A high-voltage board in a PVC bar needs insulating from the electronics above it. Its two circuits run at +7 and -7 kV.

Heights count from the channel's floor. The channel is 28 mm wide. The board lies flat on the floor and is 497 mm long, 27.2 mm wide and 1.6 mm thick. Foam walls close the channel at both its ends. On its top are ten live nuts, 6 mm across and reaching 3.6 mm high, at 50 mm pitch. Beside each nut lie three resistors, reaching 2.9 mm. Two 2 mm high-voltage leads rise from the board. The low-voltage board's edge is 11 mm up.

Keep at least 2.4 mm of insulation over live metal, and no trapped air. At 0 to 40 °C the housing slides up to 0.3 mm against the board's ends, and this must not strain the solder. The insulation should add less than 100 g. 3,000 bars a year.

Air pockets beside 7 kV would spark and slowly eat the insulation, so it has to flow round every part. A polyurethane is poured under vacuum and cures in place. The channel's walls and the foam are its mould.

I choose a soft grade. It stretches with the 0.3 mm movement, where a hard resin would pull on nuts and resistors.

The fill is 6.5 mm deep. That leaves 6.5 - 3.6 = 2.9 mm over the nuts, or 7 / 2.9 = 2.4 kV/mm, and 3.6 mm over the resistors. The extra 0.5 mm over the required depth allows for a channel that isn't quite level. The surface stays 4.5 mm below the low-voltage board.

The volume is 28 x 6.5 x 497 mm less the board, nuts and resistors: about 67 cm³, or some 70 g. The leads leave straight up through the surface, gripped all round. Their insulation is silicone, which polyurethane doesn't stick to, so they are primed there before the pour. Otherwise air could reach down along them to the 7 kV pads.

The model, in CadQuery:

```python
"""Potting. A soft resin that follows the housing's growth. It only insulates: O-rings under the channel's floor hold the bar's compressed air."""

import cadquery as cq

THICK = 32
WALL = 2
TOP = THICK / 2
INSIDE = TOP - WALL
NOZZLES, PITCH = 10, 50
BOARD_T = 1.6
BUS_START, BUS_END, BUS_W, TRACK_Y = -265, 232, 27.2, 8.5  # the channel's walls centre it
FEEDS = [(-259, 0), (-207, TRACK_Y)]  # pads of the positive and the negative lead
CHAIN, CHIP_PITCH, CHIP = 3, 8.5, (7.4, 3.6, 1.3)  # resistors in series with each nut, and the room of one
POTTING_H = 6.5
LEAD_D = 2
NUT_D = 6
NUT_H = 2
UP = (True, True, False)

bus = cq.Workplane("XY", origin=((BUS_START + BUS_END) / 2, 0, 0))
potting = bus.box(BUS_END - BUS_START, 2 * INSIDE, POTTING_H, centered=UP)
potting = potting.cut(bus.box(BUS_END - BUS_START, BUS_W, BOARD_T, centered=UP))

nuts = cq.Workplane("XY").rarray(PITCH, 1, NOZZLES, 1).circle(NUT_D / 2).extrude(BOARD_T + NUT_H)
potting = potting.cut(nuts)
for k in range(1, CHAIN + 1):
    chips = (
        cq.Workplane("XY", origin=(-k * CHIP_PITCH, 0, BOARD_T))
        .rarray(PITCH, 1, NOZZLES, 1)
        .box(*CHIP, centered=UP)
    )
    potting = potting.cut(chips)

leads = cq.Workplane("XY").pushPoints(FEEDS).circle(LEAD_D / 2).extrude(POTTING_H)
potting = potting.cut(leads)

result = potting
```
